We need a foot between the robot's roof and its lidar, which also houses a small inertial sensor. Origin: the lidar's axis at the roof's upper face, y forward.

- Lidar: underside 103 mm across. It has a 1/4-20 UNC thread, 8 mm deep, in the middle, 4 mm dowel holes at y = ±44.45, and a 10 mm lead that leaves downward at (32, 8).
- Inertial sensor: 36 x 36 x 10 mm, held by two M3 screws at (-8, -13) and (8, 13) from its own middle. It must sit rigidly with the lidar and stay dry. Its lead drops at (-32, 8).
- Roof: 2 mm sheet with M5 clearance holes at (±58, ±34), and 12 mm holes at (±32, 8) and in the middle.

The lidar weighs 0.83 kg, and shaking doubles that. It must return to the same bearing after a change, which is done from below. Sun, rain and wash-downs. 40 a year.

Two sensors that must keep their angle to each other belong on one solid piece. I mill it from 6061 plate, 150 x 110 x 22 mm with 30 mm corners, and powder coat it with the dowel holes and threads plugged.

The inertial sensor sits in a pocket from below, 46 mm square and 14 mm deep, so the foot itself shelters it. The 8 mm left above takes its M3 threads. Two dowels, 88.9 mm apart, bring each new lidar back to the same bearing.

The lidar's screw comes from below. A counterbore 12 mm deep leaves 10 mm under its head, so a 16 mm screw enters the lidar by 6 mm. On top, a groove 1.5 mm deep holds an O-ring of 95 x 2 mm. It surrounds every hole that reaches the top, so water can't enter any of them.

Four M5 threads, 12 mm deep, take the roof's screws from below, and no screw opens upward to the rain. They draw the foot down on a bed of elastic sealant, laid all round its underside, which keeps water out of the pocket and the roof's 12 mm holes.

CAD program (CadQuery, mm):

```python
"""Lidar base."""

import cadquery as cq

SIDES = (-1, 1)  # left, right
LIDAR_DOWEL_Y = 44.45
LIDAR_BASE, LIDAR_BASE_R, LIDAR_BEVEL = (150, 110, 22), 30, 2
LIDAR_SCREWS, LIDAR_HOLE, LIDAR_COUNTERBORE, DOWEL_HOLE = (116, 68), 6.8, (12, 12), 3.98
O_RING, O_RING_GROOVE = (95, 2), (2.6, 1.5)  # bore and cord; width and depth
IMU_POCKET = (46, 46, 14)
IMU_SCREW = (8, 13)
ROOF_PLUG = (32, 8)

IMU_SCREWS = [(-ROOF_PLUG[0] + s * IMU_SCREW[0], s * IMU_SCREW[1]) for s in SIDES]

length, width, height = LIDAR_BASE

# for the inertial unit
imu_pocket = (
    cq.Workplane("XY")
    .box(*IMU_POCKET, centered=(True, True, False))
    .edges("|Z")
    .fillet(6)
    .translate((-ROOF_PLUG[0], 0, 0))
)

base = (
    cq.Workplane("XY")
    .box(length, width, height, centered=(True, True, False))
    .edges("|Z")
    .fillet(LIDAR_BASE_R)
    .faces(">Z")
    .edges()
    .chamfer(LIDAR_BEVEL)
    .cut(imu_pocket)
)

# holes from the underside
base = (
    base.copyWorkplane(cq.Workplane("XY"))
    .pushPoints([(0, 0)])
    .circle(LIDAR_HOLE / 2)  # 1/4-20 UNC screw of the lidar
    .cutBlind(height)
    .pushPoints([(0, 0)])
    .circle(LIDAR_COUNTERBORE[0] / 2)
    .cutBlind(LIDAR_COUNTERBORE[1])
    .pushPoints([ROOF_PLUG])
    .circle(12 / 2)
    .cutBlind(height)
    .pushPoints(IMU_SCREWS)
    .circle(3 / 2)
    .cutBlind(height)
    .pushPoints([(i * LIDAR_SCREWS[0] / 2, j * LIDAR_SCREWS[1] / 2) for i in SIDES for j in SIDES])
    .circle(5 / 2)
    .cutBlind(12)
)

# dowel holes and O-ring groove in the top
base = (
    base.copyWorkplane(cq.Workplane("XY", origin=(0, 0, height)))
    .pushPoints([(0, s * LIDAR_DOWEL_Y) for s in SIDES])
    .circle(DOWEL_HOLE / 2)
    .cutBlind(-6)
    .pushPoints([(0, 0)])
    .circle(O_RING[0] / 2 + O_RING_GROOVE[0])
    .pushPoints([(0, 0)])
    .circle(O_RING[0] / 2)
    .cutBlind(-O_RING_GROOVE[1])
)

result = base
```
